Cover for the right hip drive of a walking robot, at hand height beside a patient. Measure outward from the drive's mounting plate, and x forward, y up from the hip axis.

- It stands on a base ring 24 high: radius 75 with flats at y ±70, and a tail 66 high that runs back to x -137, with 9 mm rounds in the two corners where it leaves the circle and 10 mm rounds on the two at its end.
- Inside: a motor flange of 120 diameter up to 32, a round board of 104 at 126, wiring up to 177. In the tail, cables reach 77.
- Four M4 screws come from behind at (±47.4, ±47.4) and stand 9 above the ring.
- Two cable bundles leave downward at x ±15, 50 out, each in a grommet for a 20 mm hole in a 3 mm wall.
- A forearm bracket passes above y 78.

Stay within 200 of the plate, for doorways. Staff wipe it daily. Make 30 a year.

Thirty a year won't pay for a mould, and the shape is deep and hollow with bosses inside. So it is printed in PA12 powder, tumbled smooth, and painted for the daily wiping.

The wall is 3 mm, which the grommets ask for anyway; only along the rounded top edge of the tail does it thin to 2.4. The drum ends 185 mm out, so its inside is at 182, 5 mm above the wiring. Toward the end it narrows by 6 mm in radius, and the flats lean in by 9; that trims the bulk beside the patient and still clears the board. The outer rim is rounded by 3 mm.

The tail needs only cable height, so there the cover stops at 88 instead of following the drum. Its two corners with the drum take the ring's round: 9 mm outside and 12 mm inside, which keeps the wall at 3. If they were sharp, the ring's rounds would stand out 1.5 mm past them and leave a ledge that holds dirt.

Four bosses of 12 mm hold M4 thread inserts that face the ring. With the screws coming from behind, the visible faces stay closed. Both cable holes sit in the lower flat, where the loops hang away from the forearm bracket.

CAD program (FreeCAD, mm):

```python
"""Hip cover right."""

import math
import FreeCAD as App
import Part
from FreeCAD import Vector

LEFT, RIGHT = -1, 1
SIDES = (LEFT, RIGHT)


def grid(dx, dy, x=0, y=0):
    return [(x + i * dx / 2, y + j * dy / 2) for i in SIDES for j in SIDES]


def polar(radius, angle):
    return radius * math.cos(math.radians(angle)), radius * math.sin(math.radians(angle))


HEAD_R = 75
HEAD_FLAT = 70
POD_H = 66
POD_L = 137
SHROUD_H = 24
SHELL_T = 3
JOINT_COVER_L = 185
JOINT_COVER_TAPER = 6
POD_TOP = 88
COVER_BOSS_R = 67
HIP_BOSS_ANGLE = 45
COVER_CABLE_Z = 50
HIP_CABLE_X = 15
GROMMET_D = 20


def rods(d, z0, z1, points):
    return [Part.makeCylinder(d / 2, z1 - z0, Vector(x, y, z0)) for x, y in points]


def line(x0, y0, x1, y1, z):
    return Part.LineSegment(Vector(x0, y0, z), Vector(x1, y1, z)).toShape()


def arc(x, y, z, radius, start, end):
    """An arc about (x, y) at height z, between two angles."""
    offsets = [polar(radius, a) for a in (start, (start + end) / 2, end)]
    return Part.Arc(*[Vector(x + dx, y + dy, z) for dx, dy in offsets]).toShape()


def fillet_top(shape, z, radius):
    return shape.makeFillet(radius, [e for e in shape.Edges if e.CenterOfMass.z > z - 0.01])


def boss_points(angle):
    return grid(*(2 * v for v in polar(COVER_BOSS_R, angle)))


def cover_body(inset):
    """The tapered drum with its flats and a rounded rim, less inset all over."""
    top, r, flat = JOINT_COVER_L - inset, HEAD_R - inset, HEAD_FLAT - inset
    drum = Part.makeCone(r, r - JOINT_COVER_TAPER, top - SHROUD_H, Vector(0, 0, SHROUD_H))
    corners = [(-flat, SHROUD_H), (flat, SHROUD_H), (flat - JOINT_COVER_TAPER - 3, top), (JOINT_COVER_TAPER + 3 - flat, top)]
    outline = Part.makePolygon([Vector(-2 * r, y, z) for y, z in corners + corners[:1]])
    flats = Part.Face(outline).extrude(Vector(4 * r, 0, 0))
    drum = drum.common(flats).removeSplitter()
    if not inset:
        drum = fillet_top(drum, top, 3)
    return drum


def pod_body(inset):
    """The tail; two lobes inside the drum lead its sides into the drum with the ring's round."""
    top = POD_TOP - inset
    outlines = []
    for z, lean in ((SHROUD_H, 0), (top, 5)):
        half, root, lobe = POD_H / 2 - inset - lean, 9 + inset, 20
        r = HEAD_R - inset - JOINT_COVER_TAPER * (z - SHROUD_H) / (JOINT_COVER_L - inset - SHROUD_H) - 0.1  # just under the drum's skin, so that the faces cross
        angle = math.degrees(math.asin((half + root) / (r + root)))
        x, y = polar(r - lobe, angle)
        run = polar(lobe + root, angle)[0]
        end, corner = inset + lean - POD_L, 10 - inset
        edges = [
            arc(end + corner, half - corner, z, corner, 180, 90),
            line(end + corner, half, -x - run, half, z),
            arc(-x - run, half + root, z, root, -90, -angle),
            arc(-x, y, z, lobe, 180 - angle, angle),
            arc(-x + run, half + root, z, root, 180 + angle, 270),
            line(-x + run, half, -corner, half, z),
            arc(-corner, half - corner, z, corner, 90, 0),
        ]
        edges += [e.mirror(Vector(0, 0, 0), Vector(0, 1, 0)) for e in edges]
        edges += [line(px, half - corner, px, corner - half, z) for px in (end, 0)]
        outlines.append(Part.Wire(Part.sortEdges(edges)[0]))
    pod = Part.makeLoft(outlines, True)
    if not inset:
        pod = fillet_top(pod, top, 5)
    return pod


def cover_fittings(cover, boss_angle):
    points = boss_points(boss_angle)
    cover = cover.fuse(rods(12, SHROUD_H, SHROUD_H + 14, points)).removeSplitter()
    return cover.cut(rods(5, SHROUD_H, SHROUD_H + 11, points))


def grommet_hole(x, v):
    """In the wall of a cover's upper (v = 1) or lower flat."""
    lean = (JOINT_COVER_TAPER + 3) / (JOINT_COVER_L - SHROUD_H)
    seat = Vector(x, v * (HEAD_FLAT - SHELL_T / 2 - lean * (COVER_CABLE_Z - SHROUD_H)), COVER_CABLE_Z)
    axis = Vector(0, v, lean).normalize()
    return Part.makeCylinder(GROMMET_D / 2, 2 * SHELL_T, seat - axis * SHELL_T, axis)


cover = cover_body(0).fuse(pod_body(0)).removeSplitter()
cover = cover.cut([cover_body(SHELL_T), pod_body(SHELL_T)])
cover = cover_fittings(cover, HIP_BOSS_ANGLE)
cover = cover.cut([grommet_hole(s * HIP_CABLE_X, -1) for s in SIDES])

result = cover.removeSplitter()
Part.show(result)
```
